- Covers the aileron servo in the underside of an aircraft's right wing, and its arm, which hangs out into the air.
- Datum: servo shaft at the arm's middle; x forward, y outboard, z down.
- Seat: flat frame at z 6.4, set in a window 46 × 52 in the wing's skin, centred at x 7, y -12. Pilot holes for 2.2 tapping screws at x 27 and -13, y 11 and -35.
- Arm: 24 to its pin, 5 wide; swings 30° fore and aft.
- A control rod runs aft from the pin; its clevis is 5.5 across and 23 long. The cover goes on last, over arm and rod.
- Airflow up to 30 m/s, sun, -20 to +50 °C.
- 120 a year.

The cover has to keep the arm out of the wind, let the rod out behind, and go on after both are fitted.

A plate of 52 × 58 × 1.2 overlaps the window by 3 mm all round and takes four screws through 2.5 holes. A narrow blister covers the arm. It is 15 mm wide outside and 12.6 inside, with a rounded front. Its inner floor lies at z 30.7, while the arm's end reaches 26.5, so 4 mm stays free.

The blister's back is open, and the rod leaves there at every angle. Behind it a slot 7 mm wide runs to the plate's rear edge, so the plate passes over the 5.5 clevis as the cover goes on.

I print it in PA12: a thin hollow shape at 120 a year, and it can flex a little without cracking.

CAD program (build123d, mm):

```python
"""Wing servo cover right. Origin and x are the brief's, but here z points up and y inboard."""

from build123d import *

SERVO_SEAT, COVER_SIZE, COVER_AT, COVER_THICK = 6.4, (52, 58), (7, -12), 1.2
COVER_SCREWS = [(COVER_AT[0] + 20 * i, COVER_AT[1] + 23 * j) for i in (1, -1) for j in (1, -1)]
AILERON_ARM = 24


def rod(a, b, d):
    way = Vector(b) - Vector(a)
    return Solid.make_cylinder(d / 2, way.length, Plane(a, z_dir=way))


def block(x0, x1, y0, y1, z0, z1):
    return Solid.make_box(abs(x1 - x0), abs(y1 - y0), abs(z1 - z0), Plane((min(x0, x1), min(y0, y1), min(z0, z1))))


def level(z):
    return Plane.XY.offset(z)


def blister(depth, half_width, less):
    with BuildPart() as body:
        with BuildSketch(Plane.XZ):
            with Locations((4, -SERVO_SEAT)):
                Ellipse(25 - less, depth - less)
            with Locations((-4 - less, -SERVO_SEAT)):
                Rectangle(16 + 2 * less, 2 * (depth - less))
            with Locations((-32 - 2 * less, 0)):
                Rectangle(40, 100, mode=Mode.SUBTRACT)
        extrude(amount=half_width - less, both=True)
        fillet([e for e in edges() if abs(e.center().Y) > 1 and e.center().X > -11], 4.5 - less)
    return body.part & block(-30, 40, -20, 20, -60, -SERVO_SEAT + less)


def servo_cover(arm):
    with BuildPart() as cover:
        with BuildSketch(level(-SERVO_SEAT)), Locations(COVER_AT):
            RectangleRounded(*COVER_SIZE, 6)
        extrude(amount=-COVER_THICK)
        add(blister(arm + 1.5, 7.5, 0))
        add(blister(arm + 1.5, 7.5, COVER_THICK), mode=Mode.SUBTRACT)
        add([rod((x, y, -10), (x, y, 0), 2.5) for x, y in COVER_SCREWS], mode=Mode.SUBTRACT)
        add(block(-25, -10, -3.5, 3.5, -10, 0), mode=Mode.SUBTRACT)  # passes over the clevis
    return cover.part


left = servo_cover(AILERON_ARM)

with BuildPart() as right:
    add(mirror(left, Plane.XZ, mode=Mode.PRIVATE))

result = right.part
```
